- Carries a driven wheel's bearings outside a 10 mm steel wall. Datum: the wall's inner face, with distances outward along the axle.
- Wall hole 90.3 mm, with six 9 mm holes round it on a 126 mm circle. A gearbox sits against the inner face; its 80 mm spigot reaches 4 mm into the hole, and it has six M8 threads on a 126 mm circle.
- Two taper roller bearings 32008, outer rings 68 × 14.5 mm, with their backs facing each other at 19 and 75 mm.
- Shaft seal 72 × 8 mm, outside the outer bearing.
- The turning wheel flange, 110 mm across, starts at 106 mm.
- Wheel plane at 95 mm: 4.2 kN upward in a bump, and 0.6 kN sideways at the ground, 235 mm below.
- Mud, wet grass, washing.
- 20 a year.

Both bearing seats, the seal's bore and the gearbox's recess must share one axis, so this is a turned part. Twenty a year don't pay for a casting pattern, and S355 bar needs none.

A 90 mm body sits in the wall's hole and centres the housing. A 146 × 12 mm flange bears on the outside, with six 9 mm holes, so the same screws reach through the wall into the gearbox. The body reaches 9 mm behind the flange, 1 mm less than the wall's thickness: with the full 10 mm, where the plate is a few tenths thin, the gearbox would bear on the body and the screws couldn't clamp the wall. The recess is 4 mm deep, and the gearbox's spigot enters it by 3 mm. Its end stands only 0.5 mm off the inner bearing's outer ring, and comes nearer by whatever the plate lacks, so the wall must measure at least 9.7 mm round the hole.

Inside, a 62 mm bore between the seats leaves a 3 mm shoulder for each outer ring. The seats are 0.02 mm under 68 mm for a light press. The seal sits in the last 8 mm, and the body ends at 104 mm, 2 mm short of the turning flange.

Bump and side load give about 450 N m at the flange, only 8 MPa in the 90/62 section; the bearings set the size, not strength. It is zinc plated, with the seats kept clear.

The model, in build123d:

```python
"""Hub housing. z runs outward along the axle, and the wall's inner face lies at z = 440."""

import math
from build123d import *

CLEAR = {3: 3.4, 4: 4.5, 5: 5.5, 6: 6.6, 8: 9, 10: 11, 12: 13.5}
EDGE = 0.5  # lead-in chamfer
SEAT = 0.02
CARRIER_X = 440
END_T = 10
HOUSING_D, HOUSING_FLANGE, HOUSING_FLANGE_T, HOUSING_END, HOUSING_CIRCLE = 90, 146, 12, 544, 126
TAPER = (40, 68, 19, 14.5)  # bearing 32008: bore, outside, width, outer ring
TAPER_BACKS = (459, 515)
SEAL = (50, 72, 8)
GEAR_SPIGOT = 80
BODY_SHORT = 1  # the body ends so far short of the wall's inner face, so that the screws clamp a thin plate too


def sin(degrees):
    return math.sin(math.radians(degrees))


def cos(degrees):
    return math.cos(math.radians(degrees))


def ring(circle, count, start=0):
    return [(circle / 2 * cos(start + 360 * k / count), circle / 2 * sin(start + 360 * k / count)) for k in range(count)]


def outline(points):
    """A sketch through corners (x, y), or (x, y, radius) where they are rounded."""
    with BuildSketch() as sketch:
        Polygon(*[tuple(p[:2]) for p in points], align=None)
        for x, y, radius in (p for p in points if len(p) > 2 and p[2]):
            fillet(sketch.vertices().sort_by_distance((x, y, 0))[0], radius)
    return sketch.sketch


def contour(steps):
    """A turned outline as (radius, z), from corners (diameter, z), or (diameter, z, chamfer)."""
    points, found = [Vector(p[0] / 2, p[1]) for p in steps], []
    for k, (here, step) in enumerate(zip(points, steps)):
        near = (points[k - 1], points[(k + 1) % len(points)])
        found += [here + (other - here).normalized() * step[2] for other in near] if len(step) > 2 else [here]
    return [(round(p.X, 4), round(p.Y, 4)) for p in found]


def lathed(steps):
    """The half section of a round piece, ready to revolve about z."""
    return Plane.XZ * outline(contour(steps))


def drilled(holes):
    """A sketch of round holes, from (diameter, places)."""
    with BuildSketch() as sketch:
        for d, spots in holes:
            with Locations(*spots):
                Circle(d / 2)
    return sketch.sketch


HOUSING_SEAT, SEAL_AT = CARRIER_X + END_T, HOUSING_END - SEAL[2]
HUB_HOUSING = [(GEAR_SPIGOT, CARRIER_X + BODY_SHORT, EDGE), (HOUSING_D, CARRIER_X + BODY_SHORT, EDGE), (HOUSING_D, HOUSING_SEAT), (HOUSING_FLANGE, HOUSING_SEAT, 1), (HOUSING_FLANGE, HOUSING_SEAT + HOUSING_FLANGE_T, 1),
               (HOUSING_D, HOUSING_SEAT + HOUSING_FLANGE_T, 2), (HOUSING_D, HOUSING_END, 1), (SEAL[1], HOUSING_END, 1), (SEAL[1], SEAL_AT), (TAPER[1] - SEAT, SEAL_AT, EDGE), (TAPER[1] - SEAT, TAPER_BACKS[1]), (62, TAPER_BACKS[1]),
               (62, TAPER_BACKS[0]), (TAPER[1] - SEAT, TAPER_BACKS[0]), (TAPER[1] - SEAT, CARRIER_X + 5, EDGE), (GEAR_SPIGOT, CARRIER_X + 5)]

with BuildPart() as housing:
    revolve(lathed(HUB_HOUSING), Axis.Z)
    extrude(drilled([(CLEAR[8], ring(HOUSING_CIRCLE, 6))]), HOUSING_END, mode=Mode.SUBTRACT)

result = housing.part
```
